This part closes the rear of a plasma chamber in an ion source and admits the gas. Heights are from its outer face, z = 0, on the chamber's axis.

- It joins a quartz glass ring, 3 mm thick, whose faces lie at z = 0 and z = 3 mm. The ring's opening is 190 mm at both faces and narrows at 45° to a rounded nose of 187.4 mm at mid-height.
- It is put in from above through a 194 mm bore, and must centre itself without a fixture.
- The joint must be gas-tight and free of crevices.
- A ceramic nose of 13.8 mm diameter enters on the axis from below, as far as z = 3 mm. It may arrive 0.6 mm off centre and must lift the loose 0.43 kg chamber into line. There is no gasket.
- Pressure difference: 0.01 mbar at most. Argon and oxygen plasma, 20 to 300 °C.
- 300 a year.

Fusing to the ring gives a joint without crevices, and that calls for the same quartz glass at the same 3 mm, so both sides heat alike. The load is only 1 Pa, so flat polished plate will do.

The disc is cut to 189 mm: it passes the bore but not the nose. A 45° cone, 2.5 mm deep, drops into the ring's upper bevel and centres the disc flush. It touches over a 0.9 mm band and leaves a 90° groove below and a notch 0.5 mm deep above. The band is fused through from both sides, and groove and notch are filled flush with quartz glass; welded from below alone, the joint would keep a crevice towards the plasma. A 0.2 mm chamfer protects the upper edge.

The hole is core-drilled to 14 mm, 0.1 mm clear all round the ceramic nose. A ground lead-in, 0.7 mm wide and 1.8 mm deep, catches the nose up to 0.67 mm off centre. Its flank is only 21° from the axis, since a flatter one would jam at lower friction. The hole's edges are rounded to 0.5 mm and fire-polished.

CAD program (FreeCAD, mm):

```python
"""Floor. A disc of polished plate with the gas inlet at its centre; its coned edge centres it flush in the heel."""

import FreeCAD as App
import Part
from FreeCAD import Vector

BORE_D = 194
THICKNESS = 3  # alike in wall and floor, so that both sides of the seam heat evenly
HEEL_R = 2  # inside, where the wall turns in to meet the floor
SEAT_W = 1  # by which the floor's cone overlaps the seat: the weld's root face
FLOOR_CHAMFER = 0.2  # against chipping
GAS_HOLE_D = 14  # takes the source's gas isolator, without a seal; no standard port
GAS_HOLE_R = 0.5  # its edges are rounded and fire-polished
LEAD_IN_W, LEAD_IN_DEPTH = 0.7, 1.8  # lifts the loosely held cup onto the isolator
SEAM_D = BORE_D - 2 * HEEL_R  # the bevels start where the heel runs out
BEVEL = THICKNESS / 2
NOSE_D = SEAM_D - 2 * BEVEL
FLOOR_D = NOSE_D + 2 * SEAT_W
FLOOR_BEVEL = BEVEL + SEAT_W

hole, edge = GAS_HOLE_D / 2, FLOOR_D / 2
port = [(hole, THICKNESS), (hole, LEAD_IN_DEPTH), (hole + LEAD_IN_W, 0)]
rim = [
    (edge - FLOOR_BEVEL, 0),
    (edge, FLOOR_BEVEL),
    (edge, THICKNESS - FLOOR_CHAMFER),
    (edge - FLOOR_CHAMFER, THICKNESS),
]
section = Part.makePolygon([Vector(x, 0, z) for x, z in port + rim + port[:1]])
floor = Part.Face(section).revolve(Vector(0, 0, 0), Vector(0, 0, 1), 360)

port_edges = [e for e in floor.Edges if isinstance(e.Curve, Part.Circle) and e.Curve.Radius < edge / 2]
floor = floor.makeFillet(GAS_HOLE_R, port_edges)

result = floor
Part.show(result)
```
